Background: a domed canopy covers the batteries and electronics of a crop-spraying drone. It comes off at every battery change, and the joint under its rim must keep spray out.

Requirements, measured from the dome's vertical axis:

- The plate below and the canopy's rim share one outline: radius 180 mm, with four tabs at 45° to the nose. The tabs are 18 mm wide, with round ends centred on radius 187 mm, and blend into the rim at 6 mm.
- The rim's flat underside begins at about radius 174.5 mm.
- A bush stands in each tab at radius 187 mm, 10 mm across and 3.5 mm high; the canopy is screwed down onto it.
- The seal stays on the plate when the canopy is lifted.
- 120 a year.

The bushes fix the closed gap at 3.5 mm, so the seal's free thickness sets its squeeze. I choose 5 mm soft closed-cell foam: it is pressed by 1.5 mm, or 30%, and can follow a rim that bows between four widely spaced screws. Open-cell foam would soak up spray and let it through at so light a squeeze.

The band runs from radius 174 to 180 mm and so covers the whole flat of the rim. In the tabs the foam fills the full shape and surrounds each bush, with a 10.4 mm hole for a 10 mm bush, so water has no short way in along the screws. The holes are loose on the bushes and hold nothing, so the foam's underside is glued to the plate all round and stays there when the canopy is lifted.

It is laser-cut in one piece, so there is no butt joint to leak, and 120 a year need no cutting die. The tabs lie on the diagonals and fall within the corners of a 360 mm square, so they take no extra sheet.

The model, in build123d:

```python
"""Canopy gasket."""

from math import cos, hypot, radians, sin
from build123d import *

TOP_R = 180
GASKET_W = 6
GASKET_T = 5
CATCH_R, CATCH_TAB_R, CATCH_ANGLES = 187, 9, (45, 135, 225, 315)
BUSH_D = 10


def turned(point, angle):
    """A point of the plane, turned anticlockwise about the origin."""
    a = radians(angle)
    return point[0] * cos(a) - point[1] * sin(a), point[0] * sin(a) + point[1] * cos(a)


CATCHES = [turned((CATCH_R, 0), a) for a in CATCH_ANGLES]


def canopy_rim():
    """Outline that top plate, gasket and canopy share: a circle with four tabs."""
    with BuildSketch() as rim:
        Circle(TOP_R)
        for angle in CATCH_ANGLES[:2]:
            SlotCenterToCenter(2 * CATCH_R, 2 * CATCH_TAB_R, rotation=angle)
        fillet([v for v in rim.vertices() if abs(hypot(v.X, v.Y) - TOP_R) < 0.01 and min(abs(v.X), abs(v.Y)) > 1], 6)
    return rim.sketch


with BuildPart() as gasket:
    with BuildSketch():
        add(canopy_rim())
        Circle(TOP_R - GASKET_W, mode=Mode.SUBTRACT)
        with Locations(*CATCHES):
            Circle(BUSH_D / 2 + 0.2, mode=Mode.SUBTRACT)
    extrude(amount=GASKET_T)

result = gasket.part
```
